The end walls of a drone's cargo box are 0.8 mm ASA sheet. Inside, foam tape ties each wall to a metal sill, but only from 7 to 26 mm above the foot, and up to 260 mm to each side of the middle. The free edge below gets knocked in handling. This part protects and stiffens it from outside.
- The wall is 297 mm wide to each side of the middle at the foot, and each side draws in by 0.342 mm per millimetre up.
- Corner strips are bonded on the same face. They cover 22.4 mm, measured square to each slanting corner line.
- At the front, the opened loading hatch swings down and comes to rest on this part, so it must be flat and low.
- It stays on for good, outdoors from -10 to 50 C.
- Two per box, 120 a year.

A second layer on the weak edge does the job: a flat strip of 0.8 mm ASA, cut from sheet and bonded on. Being the wall's own plastic, it grows and shrinks with it in heat, so the long bond isn't strained. Together they are 1.6 mm thick, which makes the edge up to eight times as stiff in bending.

The strip is 9 mm high. It bridges the 7 mm of free edge and reaches 2 mm past the start of the tape inside, so along the tape no unsupported line of single sheet is left. The tape ends 10 mm short of the strip's top corners. Over that short way the single sheet above the strip is held only from the sides, by the tape's end and the corner strip.

The ends slant with the corner strips and stop 22.6 mm from the corner lines. That leaves a gap of 0.2 mm, close enough to look shut. The strip is 546 mm long at the foot and 540 mm at its top. With no lip or bend, the hatch can lie down on it.

The part in OpenSCAD (millimetres):

```openscad
// End hem strip.

$fn = 96;

BOX_X = 297;
SIDE_LEAN = 19.5;
END_LEAN = 15;
SKIN = 0.8;
STRIP_W = 21;
HEM_W = 9;
SEAM = 1.6;

// How much a side of a wall that leans so draws in along its slope.
function wall_taper(lean, other_lean) = tan(other_lean) * cos(lean);

function wall_corners(foot, lean, other_lean, inset, height) =
    let (
        taper = wall_taper(lean, other_lean),
        half = foot - inset * norm([1, taper]),
        top_half = half - taper * height
    )
    [[-half, 0], [half, 0], [top_half, height], [-top_half, height]];

linear_extrude(SKIN)
    polygon(wall_corners(BOX_X, END_LEAN, SIDE_LEAN, STRIP_W + SEAM, HEM_W));
```
